Inside a robot's outer arm, a support is needed for the control panel and for the cables that come up through the elbow. Datum: elbow axis x = y = 0, frame's top z 0.

- Frame: M4 threads at (74, ±45).
- Panel: centre (105, 0, 160), sloping 9° down toward +x, on a 3 mm plastic hood that lies between. M3 screws on 92 × 56; its fittings hang through 84 × 52.
- Free space between the elbow motor (radius 55 to z 6, 47 to z 50) and a second motor from x 85.
- Cable bundle Ø19.5: arches forward from the elbow at z 137, near y 10, swinging as the joint turns, then comes down to be clamped near y 17, z 45.
- Also to hold: a snap-in socket, 14 × 12, for 2 mm sheet; an earth terminal; a passage for a 14 × 12 plug.
- Plugging in: 50 N.
- 1,500 a year.

The gap between two motors leaves room for a sheet, not a casting. I use 2 mm DC01, laser cut and bent twice into a foot, an upright and a shelf. The snap-in socket is made for that thickness too.

The upright leans 4° back toward the elbow and still clears its motor. The shelf slopes 9° and lies under the hood, so the panel's screws clamp panel, hood and bracket together. Self-clinching M3 nuts take them, as 2 mm of steel is too thin for good threads.

A 44 × 43 mm window lets the bundle swing, and a rubber strip round its edge keeps the sheet from chafing the cables. The window also makes the upright's weakest section, 40 mm of sheet. If the hood gave no help, 50 N on the farthest fitting, 87 mm away, would bend it with 4.35 N m, or 163 MPa. The shelf is weaker still, with only 7 mm of sheet on each side of the fittings' opening. Alone, it would be bent there by 50 N at 69 mm, which is 3.45 N m, or 370 MPa. Both are more than the steel is sure to bear, so the clamped panel and hood have to share the load.

Two M4 studs hold the cable clip and the earth terminal. A 25 mm hole with a rubber grommet passes the plug. A notch 44 mm wide divides the foot in two.

The model, in build123d:

```python
"""Panel bracket. Stands on the frame, holds the harness and the elbow's power socket, and carries the user panel through the top cover.
The frame's top, z 0 in the brief, lies at z = 60 here."""

import math
from build123d import *

CLEAR = {3: 3.4, 4: 4.5, 5: 5.5, 6: 6.6, 8: 9}
SHEET = 2
HUB_T = 13
OUTPUT_Z = HUB_T + 1
CAGE_HIGH = 74
PLUG_W = 14
PLUG_H = 12
SNAP_PLAY = 0.2
COVER_WALL = 3
PANEL_X = 105
PANEL_Z = 220
PANEL_SLOPE = 9
PANEL_L = 106
PANEL_W = 66
PANEL_SCREWS = (92, 56)
PANEL_WINDOW = (84, 52)
FRAME_H = CAGE_HIGH - OUTPUT_Z
BRACKET_X, BRACKET_LEAN, BRACKET_FOOT_X, BRACKET_SCREW, BRACKET_W, BRACKET_NOTCH, BEND_R = 58.5, 4, 82, (74, 45), 102, 44, 2
BRACKET_WAIST, NOTCH_H = [(BRACKET_W / 2, 14), (42, 60), (42, 152), (PANEL_W / 2, 159)], 12
BRACKET_WINDOW, BRACKET_WINDOW_AT, BRACKET_WINDOW_R = (44, 43), (10, 131.5), 8  # the harness's service loop swings in it
BRACKET_CLIP, BRACKET_EARTH, BRACKET_SOCKET, BRACKET_GROMMET = (35, 45), (-38, 30), (-27, 97), (-23, 70)
GROMMET_HOLE = 25
STUD_D = 4
CLINCH_HOLE = {3: 4.22, 4: 7.14}  # mounting holes of PEM types S and SO; a type FH stud takes a hole of its thread's size
DOWN = (Align.CENTER, Align.CENTER, Align.MAX)


def corners(size, x=0.0, y=0.0):
    return [(x + i * size[0] / 2, y + j * size[1] / 2) for i, j in ((-1, -1), (1, -1), (1, 1), (-1, 1))]


BRACKET_SCREWS = [(BRACKET_SCREW[0], side * BRACKET_SCREW[1]) for side in (-1, 1)]
PAD_FACE = Plane(Pos(PANEL_X, 0, PANEL_Z) * Rot(0, PANEL_SLOPE, 0))


def rounded(length, width, radius, plane=Plane.XY):
    with BuildSketch(plane) as outline:
        RectangleRounded(length, width, radius)
    return outline.sketch.face()


def level(z, up=True):
    """The plane at height z, looking up or down, with x kept."""
    return Plane((0, 0, z), (1, 0, 0), (0, 0, 1 if up else -1))


def drill(plane, spots, d, depth):
    """Holes into the face that plane lies on."""
    with Locations(*[plane.location * Pos(x, y) for x, y in spots]):
        Cylinder(d / 2, depth, align=DOWN, mode=Mode.SUBTRACT)


UPRIGHT_FACE = Plane((BRACKET_X, 0, FRAME_H), (0, 1, 0), (math.cos(math.radians(BRACKET_LEAN)), 0, math.sin(math.radians(BRACKET_LEAN))))
SHELF_FACE = PAD_FACE.offset(-COVER_WALL)
UPRIGHT_L = -SHELF_FACE.to_local_coords(UPRIGHT_FACE.origin).Z / UPRIGHT_FACE.y_dir.dot(SHELF_FACE.z_dir)


def bent_strip(outer, inward, width):
    """A bent strip of sheet, from the outer corners of its side view and the way into the metal at each leg."""
    pairs = zip(inward[:1] + inward, inward + inward[-1:])
    inner = [p + (a + b) * (SHEET / (1 + a.dot(b))) for p, (a, b) in zip(outer, pairs)]
    with BuildLine(mode=Mode.PRIVATE) as side:
        FilletPolyline(*outer, radius=BEND_R + SHEET)
        FilletPolyline(*inner, radius=BEND_R)
        Line(outer[0], inner[0])
        Line(outer[-1], inner[-1])
    return Solid.extrude(Pos(0, -width / 2) * Face(side.wire()), (0, width, 0))


def upright_openings():
    """The window for the harness, and the holes for the elbow's power socket, the grommet and two studs."""
    with BuildSketch() as openings:
        with Locations(BRACKET_WINDOW_AT):
            RectangleRounded(*BRACKET_WINDOW, BRACKET_WINDOW_R)
        with Locations(BRACKET_SOCKET):
            Rectangle(PLUG_W + SNAP_PLAY, PLUG_H + SNAP_PLAY)
        with Locations(BRACKET_GROMMET):
            Circle(GROMMET_HOLE / 2)
        with Locations(BRACKET_EARTH, BRACKET_CLIP):
            Circle(STUD_D / 2)
    return openings.sketch


def along(distance):
    return UPRIGHT_FACE.from_local_coords((0, distance))

half, neck = [(BRACKET_W / 2, -20), *BRACKET_WAIST], along(BRACKET_WAIST[-1][1])
upright = bent_strip([Vector(BRACKET_FOOT_X, 0, FRAME_H), along(0), neck], [Vector(0, 0, 1), UPRIGHT_FACE.z_dir], 2 * BRACKET_W)
shelf = bent_strip([along(UPRIGHT_L - 10), along(UPRIGHT_L), SHELF_FACE.from_local_coords((PANEL_L / 2, 0))], [UPRIGHT_FACE.z_dir, -SHELF_FACE.z_dir], PANEL_W)
with BuildPart() as bracket:
    add(upright)
    with BuildSketch(UPRIGHT_FACE.offset(-5)):
        Polygon(*half, *[(-x, y) for x, y in half[::-1]], align=None)
        RectangleRounded(BRACKET_NOTCH, 2 * NOTCH_H, 3, mode=Mode.SUBTRACT)
    extrude(amount=50, mode=Mode.INTERSECT)
    add(shelf)
    extrude(UPRIGHT_FACE * upright_openings(), amount=SHEET, dir=UPRIGHT_FACE.z_dir, mode=Mode.SUBTRACT)
    extrude(rounded(*PANEL_WINDOW, 4, SHELF_FACE), amount=-SHEET, mode=Mode.SUBTRACT)
    drill(SHELF_FACE, corners(PANEL_SCREWS), CLINCH_HOLE[3], SHEET)
    drill(level(FRAME_H + SHEET), BRACKET_SCREWS, CLEAR[4], SHEET)

result = bracket.part
```
